The cable of a pipe crawler is also its rescue line. This part ties the cable's plug to the socket on the crawler's tail and holds the spring that guards the cable against kinking. One per crawler, 120 a year.

Along the plug's axis, from the tail's face:
- Socket: 21 mm collar to 3.5 mm, then an M24 × 1.5 external thread to 11.5 mm.
- Plug: 21 mm diameter from 11.5 to 26 mm, then a 12.6 mm neck that carries the cable.
- Guard spring: 27 mm outside, 2.5 mm wire, 9 mm pitch; its first turn starts at about 29 mm.
- The spring bends sideways with the cable.
- Pull: 1470 N along the cable.
- It must not work loose under vibration, and must come off with hand keys. Wet, with grit.

Here the pull must bypass the electrical contacts. An inner collar with a 16 mm hole sits behind the plug's 21 mm body, and the shell screws onto the socket. The plug bears on the collar over 145 mm², 10 MPa at 1470 N. The collar is 3 mm thick and sees about 7 MPa in shear.

It is a turned part in 6061-T6, 39 mm outside. That diameter leaves depth to sink screw heads out of the grit. Screwed home, the collar holds the plug against the socket so that it can't rattle, and two M3 screws steady its body. Both press from the same side, and the bore leaves 0.75 mm opposite, so they are turned only until they touch: tightened hard, they would lever the plug against the contacts. Two M2.5 screws with nylon tips bear on the socket's thread to lock the shell against turning; bare steel tips would bruise that thread, and the shell could jam on its way off. Nylon creeps and lets its screw go slack, so all five screws, the spring's too, go in with low-strength thread lock, which hand keys still undo; keep it off the socket's thread.

At the back a 27 mm bore takes the spring, and one M3 set screw holds its first turn. The mouth flares from 27 to 33 mm over the last 4 mm, so the spring can lean without bending over a sharp edge.

The part in CadQuery (millimetres):

```python
"""Plug shell."""

import cadquery as cq

PLUG_SHELL = [(13.5, 0.3), (17.5, 0.3), (19.5, 2.3), (19.5, 42), (18.5, 43), (16.5, 43), (13.5, 39), (13.5, 29), (8, 29), (8, 26), (11.25, 26), (11.25, 3.5), (13.5, 3.5)]
SHELL_SCREWS, SHELL_SEAT = [(0, 16), (0, 23)], 16.5
SHELL_LOCKS, SHELL_LOCK_SEAT = [(-7, 5.5), (7, 5.5)], 15.4
SPRING_PITCH = 9
SPRING_Z = 30.3
COIL_SCREW = [(0, SPRING_Z + SPRING_PITCH / 2)]  # bears on the coil's first turn from the -y side; the coil starts at +y


def drill(x, points, d, depth):
    """Holes running in +x from the plane at x, at (y, z) points."""
    return cq.Workplane("YZ", origin=(x, 0, 0)).pushPoints(points).circle(d / 2).extrude(depth)


shell = (
    cq.Workplane("XZ")
    .polyline(PLUG_SHELL)
    .close()
    .revolve(360, (0, 0, 0), (0, 1, 0))
    .cut(cq.Workplane("XY", origin=(0, 0, 3.5)).circle(24 / 2).extrude(10.5))
    .cut(drill(-20, SHELL_SCREWS, 6.1, 20.5 - SHELL_SEAT))  # the tips bear on the plug before the heads seat
    .cut(drill(-SHELL_SEAT, SHELL_SCREWS, 3, 7))
    .cut(drill(-20, SHELL_LOCKS, 5.1, 20.3 - SHELL_LOCK_SEAT))
    .cut(drill(-SHELL_LOCK_SEAT, SHELL_LOCKS, 2.5, 8))
    .cut(cq.Workplane("XZ", origin=(0, -20, 0)).pushPoints(COIL_SCREW).circle(3 / 2).extrude(-8))
)

result = shell
```
